The slack cables of a robot's first axis lie coiled inside its cast base. The base is open below and needs closing against dust and splashes. The cover stays on for the robot's life.

Sizes are from the base's centre:
- Rebate in the underside: 566 mm square with 139 mm corner radii, its face 7 mm above the floor. The bearing rim is 16 mm wide.
- Twenty M4 threads in the rim: at ±275 mm on each side, spaced at ±48 and ±144 mm along it, and one in each corner, 334.6 mm out on the diagonal.
- A 1 mm rubber gasket, 0.8 mm when squeezed, lies between.
- Screw heads are 2.2 mm high, and nothing may touch the floor.
- Load: its own weight and 5 kg of cable.
- Floors may be wet. One robot needs one; 300 a year.

Only a flat sheet is needed, so it is laser cut from 1.9 mm mild steel and zinc plated against the damp underneath.

The outline is 564 mm square with 138 mm corners. That leaves 1 mm all round in the cast base's rebate. Twenty 4.5 mm holes match the threads; the widest pitch is about 100 mm, which keeps the gasket pressed.

Thickness is a matter of sag. The sheet weighs 4.5 kg, so with the cables it carries about 95 N. Even if its edges were free to hinge on a 550 mm span, it would sag about 0.9 mm. Gasket, sheet and screw heads take 0.8 + 1.9 + 2.2 = 4.9 mm of the 7 mm, so 2.1 mm remains under the heads. No ribs or folds are needed.

The model, in CadQuery:

```python
"""Bottom cover. It closes the room of the slack loop, and stays on for all service."""

import math
import cadquery as cq


def polar(radius, angle, about=(0, 0)):
    return about[0] + radius * math.cos(math.radians(angle)), about[1] + radius * math.sin(math.radians(angle))


def grid(xs, ys):
    return tuple((x, y) for x in xs for y in ys)


CLEAR = {3: 3.4, 4: 4.5, 5: 5.5, 6: 6.6, 8: 9, 10: 11, 12: 13.5, 16: 17.5}  # ISO 273
THIN_SHEET = 1.9
BOTTOM_HALF, BOTTOM_CORNER, BOTTOM_RIM = 283, 139, 16  # the rebate of the bottom cover


def bottom_spots():
    edge, straight = BOTTOM_HALF - BOTTOM_RIM / 2, BOTTOM_HALF - BOTTOM_CORNER
    along = [k * straight / 3 for k in (-3, -1, 1, 3)]
    return (*grid((-edge, edge), along), *grid(along, (-edge, edge)), *(polar(math.hypot(straight, straight) + edge - straight, a) for a in CORNERS))


CORNERS = range(45, 360, 90)


def make_cover(inset):
    side = 2 * (BOTTOM_HALF - inset)
    return (
        cq.Workplane("XY")
        .rect(side, side)
        .extrude(THIN_SHEET)
        .edges("|Z")
        .fillet(BOTTOM_CORNER - inset)
        .faces(">Z")
        .workplane(origin=(0, 0, 0))
        .pushPoints(bottom_spots())
        .hole(CLEAR[4])
    )


result = make_cover(1)
```
